- Joins a round arm to the side of a forearm tube in a therapy machine, at right angles, for good.
- Datum: the arm's axis, with distances along it from the post that the arm comes from.
- Arm: stainless tube, 20 mm outside as drawn, 2 mm wall, ending at 126 mm.
- Forearm tube: aluminium, 30 x 20 x 2 mm. Its wide face lies 14 mm to the side of the arm's axis and is centred at 115 mm.
- M5 x 8 screws come from inside that tube, 36 mm above and below the arm's axis.
- Bending up to 30 N·m, reversing, either about the arm's axis or across it.
- The patient's hand may touch it. Quantity: 300 a year.

The block must grip a round tube and spread its load along a flat one. Both shapes fit in one outline that stays the same along the arm's axis, so it is milled from that side in 6061-T6, 30 mm long.

Round the arm it is 28 mm square with a 20.3 mm hole. The 0.3 mm is room for a drawn tube and is filled with epoxy. A 5 mm pin through block and arm backs up the bond: 30 N·m puts 1.5 kN on each of its two shear planes.

Against the forearm tube the outline widens to a foot, 88 mm long and 6 mm thick. Its two M5 threads are 72 mm apart, so 30 N·m about the arm's axis loads each screw with about 420 N. An 8 mm screw passes the 2 mm wall and fills the 6 mm of thread.

R6.5 at the roots of the foot eases the reversing stress, and the same radius rounds the two corners opposite the foot.

Left sharp, the rims of both end faces and the square ends of the foot could cut the patient's hand. These outside edges have a 0.5 mm chamfer.

CAD program (CadQuery, mm):

```python
"""Link block."""

import cadquery as cq

RAW_PLAY = 0.3
LINK_D = 20
BLOCK_FROM, BLOCK_TO, BLOCK, BLOCK_BASE_T, BLOCK_BASE_L, BLOCK_SCREWS = 96, 126, 28, 6, 88, 72
TUBE_AT = (115, -24)
TUBE_D = 20

back = TUBE_AT[1] + TUBE_D / 2
side = cq.Workplane("YZ", origin=(BLOCK_FROM, 0, 0))
foot = side.center(back + BLOCK_BASE_T / 2, 0).rect(BLOCK_BASE_T, BLOCK_BASE_L).extrude(BLOCK_TO - BLOCK_FROM)

part = (
    side.rect(BLOCK, BLOCK)
    .extrude(BLOCK_TO - BLOCK_FROM)
    .union(foot)
    .edges("|X")
    .filter(lambda e: abs(e.Center().z) < BLOCK_BASE_L / 2 - 1)
    .fillet(6.5)
)
part = part.edges("<X or >X or <Z or >Z").chamfer(0.5)  # the patient's hand may touch these
part = part.faces(">X").workplane(origin=(0, 0, 0)).hole(LINK_D + RAW_PLAY)
part = part.faces(">Z").workplane(origin=((BLOCK_FROM + BLOCK_TO) / 2, 0, 0)).hole(5)
part = (
    part.faces("<Y")
    .workplane(origin=(TUBE_AT[0], 0, 0))
    .pushPoints([(0, s * BLOCK_SCREWS / 2) for s in (-1, 1)])
    .hole(5, BLOCK_BASE_T)  # M5
)

result = part
```
